Two screws in a robotic thumb must keep their distance while the joints between them fold. A link does this, and so bends the thumb's tip.

- Centres: 19.1 mm apart.
- At each end it turns on a fixed bush 3.16 mm in diameter.
- Each bush leaves 1.7 mm between a 5 mm collar and a 4 mm screw head, which must keep the link on; 0.2 mm of that is play.
- Force: 11 N, mostly pushing.
- Pupils touch the link, so its edges must not cut.
- Service: indoors, frequent small swings, no oil.
- 800 a year.

The bushes leave room for 1.5 mm of thickness, which is thin for plastic but ample for stainless steel. The steel needs no coating that could wear off on the bushes.

The holes are 3.2 mm, reamed after laser cutting, for 0.04 mm of play. They are 0.8 mm smaller than the screw heads, so the link cannot slip off. Each eye has a radius of 2.8 mm, which leaves 1.2 mm of wall: 11 N / (2 × 1.2 × 1.5 mm²) = 3 MPa.

Between the eyes the link is 4 mm wide and bowed by 1.2 mm. The bow adds 11 N × 1.2 mm / 4 mm³ = 3.3 MPa, which is negligible. Tumbling rounds the edges for pupils' fingers.

The model, in CadQuery:

```python
"""Thumb short link."""

import cadquery as cq

Z = cq.Vector(0, 0, 1)
LINK_T = 1.5
LINK_HOLE = 3.2
LINK_EYE_R = 2.8
LINK_W = 4
THUMB = dict(nose=cq.Vector(-10.8, 17.2), heel=cq.Vector(-9, 36.2))
THUMB_SHORT_BOW = 1.2

a = THUMB["nose"]
b = THUMB["heel"]
bow = THUMB_SHORT_BOW

# The centre line is an arc from a to b, bowed towards +x
chord = b - a
side = chord.cross(Z).normalized()
radius = (chord.Length**2 / 4 + bow**2) / (2 * bow)
hub = (a + b) * 0.5 + side * (bow - radius)
outer = radius + LINK_W / 2
inner = radius - LINK_W / 2
to_a = (a - hub).normalized()
to_b = (b - hub).normalized()

a_outer = hub + to_a * outer
b_outer = hub + to_b * outer
a_inner = hub + to_a * inner
b_inner = hub + to_b * inner

band = (
    cq.Workplane("XY")
    .moveTo(a_outer.x, a_outer.y)
    .threePointArc((hub + side * outer).toTuple()[:2], b_outer.toTuple()[:2])
    .lineTo(b_inner.x, b_inner.y)
    .threePointArc((hub + side * inner).toTuple()[:2], a_inner.toTuple()[:2])
    .close()
    .extrude(LINK_T)
)
ends = [(a.x, a.y), (b.x, b.y)]
eyes = cq.Workplane("XY").pushPoints(ends).circle(LINK_EYE_R).extrude(LINK_T)
holes = cq.Workplane("XY").pushPoints(ends).circle(LINK_HOLE / 2).extrude(LINK_T)

result = band.union(eyes).cut(holes)
```
